The user switches a small drone on through its belly skin. This part passes the finger's push to a switch on the board inside.

Datum, mm: middle of the button, in the skin's inner face, z outward.
- The skin is 0.72 thick. Its opening is a 12.2 circle, joined by a slot 8.2 wide that runs to x 10.3.
- Two 1.5 mm pegs stand inward from the skin at (12.7, ±1.9). Their heads will close against a face at z −1.2.
- The switch plunger is 2 across, its top at z −3.48. It needs 2.6 N and moves 0.25.
- The switch must not be loaded at rest.
- A press takes no more than 5 N, and the button returns by itself.
- The on/off mark must not wear off.
- 50,000 a year.

One injection moulding in PP can be button, spring and mounting at once, since PP bears repeated bending.

The disc is 11 mm across, which leaves a 0.6 mm slit round it up to the neck, and stands 0.4 mm proud so that a finger finds it. A neck 7 mm wide and 0.82 mm thick joins it to a foot under the skin. The foot is 1.2 mm thick, with two 1.7 mm holes for the pegs.

A 1.8 mm stem ends 0.3 mm short of the plunger, so the switch rests unloaded. With the switch's travel the disc moves 0.55 mm. The neck bends over 3.8 mm between disc and foot, with the push 9.3 mm from the foot. At a stiffness of 1,400 MPa that takes about 1.2 N. With the switch's 2.6 N the press is about 3.8 N, inside the limit.

The power symbol is sunk into the disc's face, where fingers do not rub it away.

The model, in build123d:

```python
"""Power button. A disc on a spring tongue; its origin lies under the disc's middle, in the belly's inner face."""

import math
from build123d import *

WALL = 0.72
RIB_DRAFT = 0.6
BELLY = 39
BUTTON = (-5.1, 13.2)
BUTTON_D = 11
BUTTON_ROOT = 5.2
BUTTON_NECK = 7
BUTTON_ARM = BUTTON_ROOT - BUTTON[0]
BUTTON_PEGS = [(BUTTON_ARM + 2.4, 1.9), (BUTTON_ARM + 2.4, -1.9)]
PEG_D = 1.5
BUTTON_FOOT = 1.2
STEM_D = 1.8
STEM_GAP = 0.3
BOARD_Z = 31.5
BOARD_T = 0.8
SWITCH_H = 2.5
BOARD_TOP = BOARD_Z + BOARD_T


def slope(degrees):
    return math.tan(math.radians(degrees))


def turned(*profile):
    """A body of revolution about z from (diameter, z) steps."""
    with BuildPart() as body:
        with BuildSketch(Plane.XZ):
            with BuildLine():
                Polyline((0, profile[0][1]), *((d / 2, z) for d, z in profile), (0, profile[-1][1]), close=True)
            make_face()
        revolve(axis=Axis.Z)
    return body.part


def post(d, tip, root, draft=RIB_DRAFT):
    """A round post or core pin, d across at its tip and thicker toward its root."""
    return turned((d, tip), (d + 2 * abs(root - tip) * slope(draft), root))


with BuildPart() as button:                                 # moulded apart from the belly and staked in
    add(turned((BUTTON_D, 0), (BUTTON_D - 0.1, WALL + 0.4)))
    with BuildSketch():
        Rectangle(BUTTON_ARM - 0.05, BUTTON_NECK, align=(Align.MIN, Align.CENTER))
    extrude(amount=WALL + 0.1)
    with BuildSketch():                                     # foot under the belly
        with Locations((BUTTON_ARM - 1, 0)):
            Rectangle(5.4, BUTTON_NECK, align=(Align.MIN, Align.CENTER))
        with Locations(*BUTTON_PEGS):
            Circle(PEG_D / 2 + 0.1, mode=Mode.SUBTRACT)
    extrude(amount=-BUTTON_FOOT)
    add(post(STEM_D, BOARD_TOP + SWITCH_H + STEM_GAP - BELLY + WALL, 0.1))      # stem
    with BuildSketch(Plane.XY.offset(WALL + 0.2)):          # sunk power symbol
        Circle(3.4)
        Circle(2.7, mode=Mode.SUBTRACT)
        Rectangle(4, 3, align=(Align.MIN, Align.CENTER), mode=Mode.SUBTRACT)
        with Locations((2.7, 0)):
            Rectangle(2.8, 0.7)
    extrude(amount=1, mode=Mode.SUBTRACT)

result = button.part
```
